Under the chuck of a plasma etcher, a small air cylinder raises the pins that lift the wafer, and one piece has to join its earthed rod to the pins' steel stem, which may carry an estimated 1.5 kV at 13.56 MHz. Measured up from the end of the 8 mm rod, which is tapped M4 and 10 mm deep, the stem's 20 mm collar lies at 17.5 mm, and from it an M5 stud points 12 mm down. The joint travels 10 mm with every wafer, in air at up to 60 °C; the cylinder pushes with 119 N and, if the pins jam, pulls with 89 N, and we need 20 a year.

The link must be an insulator that can also carry a fine thread in tension. I turn it from PEEK, which is tough enough for an M4 stud, where a ceramic one would be brittle. It also keeps its strength at 60 °C.

The body is 16 mm in diameter and 17.5 mm long. It is tapped M5 above for the stem and has its own M4 stud below for the rod. The stud is 9.4 mm long, so the shoulder seats on the rod before the tip reaches the bottom of the hole.

Pushing goes through that shoulder. Pulling loads the stud, which is thinnest at the relief under the shoulder, 3.02 mm across. There 89 N on 7.2 mm² gives 12 MPa, well within what PEEK bears.

The stem's stud ends 5.5 mm above the rod (17.5 - 12), and the upper hole stops 2.9 mm short of the shoulder, so solid PEEK always lies between the two metals. Over the outside, the path is 21.5 mm (4 + 17.5).

The model, in build123d:

```python
"""Pin link. z runs up from the top of the chuck; the end of the cylinder's rod lies at z = -110.5."""

import math
from collections import namedtuple
from build123d import *

FACE_SEAL, G_EIGHTH, N_THREAD, FEED_THREAD = 14.29, 9.73, 15.88, 29  # 9/16-18, G1/8, 5/8-24 and the M29 of a 7-16 jack
THREAD_PITCH = {3: 0.5, 4: 0.7, 5: 0.8, 6: 1, 8: 1.25, 10: 1.5, 12: 1.75, 16: 2, 20: 1, 22: 1, FACE_SEAL: 1.411, G_EIGHTH: 0.907, N_THREAD: 1.058, FEED_THREAD: 1.5}
CUP_UNDER = -63
BELLOWS_L = 27
STEM_FOOT = CUP_UNDER - BELLOWS_L
STEM_COLLAR = 3
STEM_THREAD = 5
STEM_STUD = 12
LINK_D = 16
LINK_STUD = 9.4
STEM_UNDER = STEM_FOOT - STEM_COLLAR
CASE_FLOOR = -160
AirCylinder = namedtuple("AirCylinder", "bore stroke side length pitch thread rod proud rod_thread port port_in")
PIN_CYLINDER = AirCylinder(16, 10, 29, 45, 18, 4, 8, 4.5, 4, 5, 7)
CUT = Mode.SUBTRACT
UNDER_TOP = (Align.CENTER, Align.CENTER, Align.MAX)


def disc(d, z0, z1, mode=Mode.ADD):
    with Locations((0, 0, (z0 + z1) / 2)):
        Cylinder(d / 2, abs(z1 - z0), mode=mode)


def drill(places, d, depth):
    with Locations(*places):
        Cylinder(d / 2, depth, align=UNDER_TOP, mode=CUT)


def outline(points, radius=0):
    with BuildSketch() as sketch:
        Polygon(*points, align=None)
        if radius:
            fillet(sketch.vertices(), radius)
    return sketch.sketch


def turned(points, mode=Mode.ADD):
    """Revolves a profile of (r, z) about z."""
    revolve(Plane.XZ * outline(points), Axis.Z, mode=mode)


def tap(places, d, depth):
    """A thread for a screw that reaches so deep, with room for the tap's lead and its chips."""
    pitch = THREAD_PITCH[d]
    drill(places, d, depth + 1.5 * pitch)
    drill(places, core_size(d), depth + 3.2 * pitch)


def core_size(d, pitch=None):
    return round(d - (pitch or THREAD_PITCH[d]), 1)


def stud(d, root, tip):
    """A threaded end on z, with its relief at the shoulder and its chamfer."""
    pitch = math.copysign(THREAD_PITCH[d], tip - root)
    core, relief = d / 2 - 0.7 * abs(pitch), root + 2 * pitch
    turned(((0, root), (core, root), (core, relief), (d / 2, relief), (d / 2, tip - 0.7 * pitch), (core, tip), (0, tip)))


PIN_ROD_TOP = CASE_FLOOR + PIN_CYLINDER.length + PIN_CYLINDER.proud

with BuildPart() as part:
    disc(LINK_D, PIN_ROD_TOP, STEM_UNDER)
    stud(PIN_CYLINDER.rod_thread, PIN_ROD_TOP, PIN_ROD_TOP - LINK_STUD)
    tap([(0, 0, STEM_UNDER)], STEM_THREAD, STEM_STUD)

result = part.part
```
